- Protects one side of a drone's rotor motor and its mount from knocks in transport and when the drone tips over. Mass at the arm's end matters.
- Datum: motor shaft and arm axis; x outward along the arm, z up. This part covers the +y side and meets its partner at y 0.
- Arm tube: 50 mm diameter. The mount spans x ±35, reaches down to z −35 and has a flange 104 mm wide at z 31 to 36. A screw head stands under it at x −14. On +y its clamp ear reaches y 40 at z −6 to 9, with two screw heads under it down to z −11; two more hang under the flange down to z 26.
- Motor foot: 120 mm diameter, z 36 to 48. Two M4 threads face +y at (±32, 56), z 40, in bosses 12 mm wide.
- Motor bell: 134 mm diameter, spinning, from z 52 up. Cooling air must reach it.
- A speed controller sits on the tube from x −100 inwards; its leads run to the motor at z 43. Its underside is at z 24, and at z 17 within 20 mm of the arm's axis; its strap starts at x −162.
- The blades sweep above z 85.
- Rain, spray mist. 600 a year.

A hard shell would pass a knock on to the motor, and a thick one would be heavy. Expanded polypropylene absorbs the blow, springs back and weighs little, so the guard is moulded in bead foam.

The inside clears the motor foot and the mount's ends and underside by 0.5 mm, the edges of its flange and ear by 1 mm, and fits the tube closely, so the guard can't rattle. Round the spinning bell the gap is 3 mm. The foam ends at z 59 there. It covers the lowest 7 mm of the bell and leaves the rest open to the air.

Outside, it is 82 mm wide from the shaft, which leaves up to 12 mm of foam beside the bell, and there is about as much under the mount's foot. It runs inwards to x −160, below the controller, with channels for leads and screw head.

Foam creeps under a screw. Each hole is 6.5 mm, for a flanged metal bush that takes the clamping, and the heads lie in deep pockets.

CAD program (FreeCAD, mm):

```python
"""Front guard A."""

import FreeCAD as App
import Part
from FreeCAD import Vector
from math import radians, sin, tan

SHUT_OFF = 3
TUBE_D = 50
MOUNT_L = 70
MOUNT_TOP = 36
MOUNT_FOOT = -35
MOUNT_KEY_X = -14  # a screw through the foot into a hole of the tube
BELL_D = 134
ESC_X = (-288, -100)
ESC_HALF = 36
GUARD_SCREWS, GUARD_SCREW_Z, GUARD_GRIP = ((-32, 56), (32, 56)), 40, 6
X, Y, Z = Vector(1, 0, 0), Vector(0, 1, 0), Vector(0, 0, 1)


def rect(x0, x1, y0, y1):
    return [(x0, y0), (x1, y0), (x1, y1), (x0, y1)]


def both_y(half):
    return [*half, *((p[0], -p[1], *p[2:]) for p in reversed(half))]


def corners_of(corners):
    """Each corner of an outline with the ways to its neighbours and its radius."""
    spots = [Vector(c[0], c[1], 0) for c in corners]
    for k, c in enumerate(corners):
        back = (spots[k - 1] - spots[k]).normalize()
        on = (spots[(k + 1) % len(spots)] - spots[k]).normalize()
        yield spots[k], back, on, c[2] if len(c) > 2 else 0


def inset(corners, by):
    """The outline with every side moved inward."""
    turn = 1 if sum(a[0] * b[1] - a[1] * b[0] for a, b in zip(corners, [*corners[1:], corners[0]])) > 0 else -1
    moved = []
    for p, back, on, r in corners_of(corners):
        n0, n1 = back.cross(Z) * turn, Z.cross(on) * turn
        q = p + (n0 + n1) * (by / (1 + n0.dot(n1)))
        moved.append((q.x, q.y, r and max(r - by * (1 if on.cross(back).z * turn > 0 else -1), 0.5)))
    return moved


def sketch(corners, axis="z", level=0):
    """A wire from corners (a, b) or (a, b, radius): (x, y) across z, (x, z) across y, (y, z) across x."""

    def lift(p):
        return Vector(*{"z": (p.x, p.y, level), "y": (p.x, level, p.y), "x": (level, p.x, p.y)}[axis])

    bends = []
    for p, back, on, r in corners_of(corners):
        if r:
            half = back.getAngle(on) / 2
            middle = (back + on).normalize()
            bend = (p + back * (r / tan(half)), p + middle * (r / sin(half) - r), p + on * (r / tan(half)))
        else:
            bend = (p,)
        bends.append([lift(q) for q in bend])
    edges = []
    for bend, following in zip(bends, bends[1:] + bends[:1]):
        if len(bend) == 3:
            edges.append(Part.Arc(*bend).toShape())
        if (following[0] - bend[-1]).Length > 1e-6:
            edges.append(Part.LineSegment(bend[-1], following[0]).toShape())
    return Part.Wire(edges)


def tiers(rows, axis="z"):
    """A ruled loft through (level, outline) rows."""
    return Part.makeLoft([sketch(corners, axis, level) for level, corners in rows], True, True)


def pad(corners, axis, start, end, draft=0):
    """An extrusion, narrowing by its draft from start to end."""
    if draft:
        return tiers([(start, corners), (end, inset(corners, abs(end - start) * tan(radians(draft))))], axis)
    return Part.Face(sketch(corners, axis, start)).extrude({"x": X, "y": Y, "z": Z}[axis] * (end - start))


def guard_plan(x0, x1, half, neck):
    return both_y([(x0, neck, 5), (-72, neck + 0.3 * (half - neck), 40), (-30, half, 50), (x1 - 42, half, 0.55 * half), (x1, 0.4 * half, 0.4 * half)])


# z, inner end, outer end, half width, half width at the inner end
GUARD_ROWS = ((-52, -160, 86, 46, 26), (-26, -160, 92, 62, 34), (20, -160, 89, 82, 47), (52, -160, 88, 82, 47), (58, -160, 85, 79, 45), (65, -160, 80, 74, 42))
GUARD_SIDE = [(-170, -29), (-72, -29, 6), (-52, -47, 8), (46, -47, 12), (60, -39, 6), (72, -48, 8), (110, -48), (110, 59), (-72, 59, 8), (-80, 64, 8), (-90, 64, 6), (-100, 44), (-102, 23, 4), (-170, 23)]


def guard_room():
    """What a guard leaves free for motor, mount, tube, controller, leads and hose"""
    room = [
        Part.makeCylinder((BELL_D + 6) / 2, 20, Vector(0, 0, 48), Z),
        Part.makeCylinder(121 / 2, 14, Vector(0, 0, MOUNT_TOP - 0.5), Z),
        Part.makeCylinder(TUBE_D / 2, 170, Vector(-170, 0, 0), X),
        pad([(0, MOUNT_FOOT - 0.5), (24, MOUNT_FOOT - 0.5), (41, -13), (41, 12), (53, 24), (53, 37), (0, 37)], "x", -MOUNT_L / 2 - 0.5, MOUNT_L / 2 + 0.5),
        pad(rect(-170, ESC_X[1] + 1, 16, 70), "y", ESC_HALF - 1, 0, draft=-SHUT_OFF),
        pad(rect(ESC_X[1], -50, 35.5, 50), "y", 16, 0, draft=-SHUT_OFF),
    ]
    for x, y in GUARD_SCREWS:
        room.append(Part.makeBox(13, y, 49 - (MOUNT_TOP - 0.5), Vector(x - 6.5, 0, MOUNT_TOP - 0.5)))
    room.append(Part.makeCylinder(11 / 2, 7, Vector(MOUNT_KEY_X, 0, MOUNT_FOOT + 1), -Z))
    return room[0].multiFuse(room[1:]).removeSplitter()


def guard():
    """The half of a motor's foam guard on +y."""
    foam = tiers([(z, guard_plan(*plan)) for z, *plan in GUARD_ROWS])
    foam = foam.common(pad(GUARD_SIDE, "y", 0, 100))
    # the flank steps in under a crease that rises toward the controller
    flank = pad([(-90, -80), (-90, 8), (-40, 6, 30), (58, -48), (58, -80)], "y", 0, 30, draft=-26)
    flank.Placement = App.Placement(Vector(0, 70, 8), App.Rotation(X, -25))
    foam = foam.cut(flank).removeSplitter()
    foam = foam.cut(guard_room())
    for x, y in GUARD_SCREWS:
        foam = foam.cut(Part.makeCylinder(6.5 / 2, GUARD_GRIP, Vector(x, y, GUARD_SCREW_Z), Y))
        foam = foam.cut(Part.makeCone(11.5 / 2, 11.5 / 2 + 40 * tan(radians(2)), 40, Vector(x, y + GUARD_GRIP - 1, GUARD_SCREW_Z), Y))
    return foam.removeSplitter()


result = guard()
Part.show(result)
```
